A wafer pod sits on a dock plate and must be held down so that it can't be lifted off. Design the hook that does it. It turns 90 degrees on a 5 mm shaft with a flat 2 mm from its axis; the drive gives 0.65 N m. Measure from the shaft's axis.

- The plate's underside is 16 above, its top 24, and the pod's datum plane 26.
- The plate has a slot 10.4 wide, from 14 in front of the axis to 46 behind.
- Released, the hook must lie wholly below the plate's top, since pods slide over it.
- Engaged, it reaches forward over a lip in the pod's base and presses down on it. The lip's face lies 6 to 8 above the datum plane. Hold it with at least 40 N.
- A bearing bracket starts 5 to one side of the hook's middle.

80 a year, in a cleanroom, rubbing on plastic.

Force fixes the reach. With 0.65 N m, the hook's land must press no more than 16 from the axis to give 40 N; I put it from 13 to 15. Engaged, the land stands 32 above the axis, which is 6 above the datum plane, and it swings down onto higher lips on the way.

Released, the arm lies backward. Its tip is then 16 above the axis, 8 below the plate's top, and its end is 41 behind, inside the slot.

The profile is flat, so I laser it from 8 mm 304. That leaves 1.2 each side in the slot and 1 to the bracket. Stress is no issue: the land meets a lip 8 above the datum plane as near as 6 from the axis, and there presses with up to 107 N. On the tip, whose neck is 6 mm deep, that gives about 25 MPa. The thickness is for the hub, which holds the reamed 5 mm bore and an M3 set screw that bears on the shaft's flat. Tumbling rounds the edges that rub on the pod.

The model, in CadQuery:

```python
"""Pod latch. A hook, parked under the dock plate. Swung up into the pod's hold-down pocket, its tip comes down from 8.9 to 6 above the datum."""

import cadquery as cq

LATCH_T = 8
LATCH_SHAFT = 5
LATCH_TIP = (32, 16)
LATCH_HUB = 8

(height, reach), hub = LATCH_TIP, LATCH_HUB

# corners (y, z, radius)
corners = [
    (-hub, -hub, 5),
    (height + 9, -hub, 5),
    (height + 9, reach - 6, 4),
    (height + 3, reach, 2),
    (height, reach, 1),
    (height, reach - 3, 1),
    (height + 3, 3, 1.5),
    (hub + 6, 3, 5),
    (hub, hub, 5),
    (-hub, hub, 5),
]

part = (
    cq.Workplane("YZ", origin=(-LATCH_T / 2, 0, 0))
    .polyline([(y, z) for y, z, _ in corners])
    .close()
    .extrude(LATCH_T)
)
for y, z, radius in corners:
    part = part.edges("|X").edges(cq.selectors.NearestToPointSelector((0, y, z))).fillet(radius)

shaft_hole = cq.Workplane("YZ", origin=(-LATCH_T / 2, 0, 0)).circle(LATCH_SHAFT / 2).extrude(LATCH_T)
screw_hole = cq.Workplane("XY", origin=(0, 0, -hub)).circle(3 / 2).extrude(hub)

result = part.cut(shaft_hole).cut(screw_hole)
```
